An air cylinder shakes one half of a sack gripper by pushing and pulling on this lug with up to 3,000 N, along a line that slopes down to it at 22 to 23°, several times a sack. The lug sits on a 30 mm square steel tube with 3 mm walls and is fixed to it for good; 45 mm below the tube's centre it holds the cylinder's pivot, a 12 mm shoulder screw with a 16 mm long shoulder, on which the cylinder's eye sits beside the lug, and a 16 mm long M10 thread that is locked by a thin nut behind. The yearly need is 1,200.

A lug welded to one face of the tube would pull on a thin wall. I cut a 31 mm square window in a 20 mm S235 plate instead, thread the plate onto the tube and weld it all round, so the force enters all four walls. The window's corners have a 5 mm radius, and 9.5 mm of plate is left on each side of it. A closer window, of 30.2 mm with 6 mm corners, would be too tight for some ordinary tube: EN 10219 allows a side of 30.5 mm and corners as sharp as 4.8 mm, and such a tube wouldn't go through.

The pivot screw goes into an M10 thread in the plate itself. Ten millimetres of thread leaves 6 mm of screw standing out for the thin nut. The nut lies in a round recess in the plate's back, 24 mm wide, so that a socket goes over it.

Just under the tube the plate is about 50 mm wide, and the pivot is 30 mm further down. In a 10 mm plate that would be 3,000 N × 30 mm = 90 N m on 4,170 mm³, or 22 MPa. The cylinder's eye would sit 13 mm beside the plate's middle, so its 2,780 N across would also twist the plate with 36 N m, or 25 MPa, and its 1,150 N down would bend it sideways with 15 N m on 833 mm³, or 18 MPa. Together that makes about 60 MPa. S235 yields only at 235 MPa, but the cylinder pushes and pulls several times a sack, so the stress beside the weld would swing by about 120 MPa, and a plate stands only about 80 MPa there two million times. Such a lug could crack under the tube. So the plate is 20 mm thick, with the thin nut sunk 10 mm into its back so that the screw still fits. The eye then sits 18 mm beside the plate's middle, and 11 MPa from bending, 10 MPa from the twist and 6 MPa from bending sideways make about 25 MPa together, a swing of 50 MPa. From just under the tube the plate can taper toward a rounded end around the screw. Laser cutting gives window and outline in one go.

The model, in OpenSCAD:

```openscad
/* Shake lug. It is threaded on the cross bar, the square tube, and welded all round it.
y points up. The origin is the axis that this half of the gripper swings about, 85 above the tube's centre. */

$fn = 96;
eps = 0.1;

PLATE_T = 20;
THREAD_L = 10;
NUT_ROOM = [24, PLATE_T - THREAD_L];  // in the back, for the thin nut and a socket: diameter, depth
CROSS_BAR = 30;
CROSS_Z = -85;
SHAKE_PIN = [0, -130];

LUG_TAP = 10;
WELD_GAP = 1;  // the tube may be 30.5 wide, with corners of 4.8
WINDOW_CORNER = 5;

hole = (CROSS_BAR + WELD_GAP) / 2;
r = CROSS_BAR / 2 + 10;
half = [  // x, y, corner radius
    [18, SHAKE_PIN[1] - 17, 14],
    [r, CROSS_Z - hole, 20],
    [r, CROSS_Z + r, 14]
];

function xy(p) = [p[0], p[1]];
function unit(v) = v / norm(v);

// The arc that rounds corner p, counterclockwise from the side of a to the side of b
function arc(p, a, b) =
    let (
        u = unit(xy(a) - xy(p)),
        v = unit(xy(b) - xy(p)),
        angle = acos(u * v),
        centre = xy(p) + unit(u + v) * p[2] / sin(angle / 2),
        start = atan2(u[0], -u[1]),
        turn = 180 - angle,
        steps = ceil($fn * turn / 360)
    )
    [for (k = [0:steps]) centre + p[2] * [cos(start + turn * k / steps), sin(start + turn * k / steps)]];

// A convex outline through counterclockwise points (x, y, corner radius)
module shape(points) {
    n = len(points);
    polygon([for (i = [0:n - 1]) each arc(points[i], points[(i + n - 1) % n], points[(i + 1) % n])]);
}

module window() {
    translate([0, CROSS_Z])
        offset(r = WINDOW_CORNER)
            offset(delta = -WINDOW_CORNER)
                square(2 * hole, center = true);
}

difference() {
    linear_extrude(PLATE_T)
        difference() {
            shape(concat(half, [for (i = [2:-1:0]) [-half[i][0], half[i][1], half[i][2]]]));
            window();
        }
    translate([SHAKE_PIN[0], SHAKE_PIN[1], 0]) {
        translate([0, 0, -eps])
            cylinder(d = LUG_TAP, h = THREAD_L + 2 * eps);
        translate([0, 0, THREAD_L])
            cylinder(d = NUT_ROOM[0], h = NUT_ROOM[1] + eps);
    }
}
```
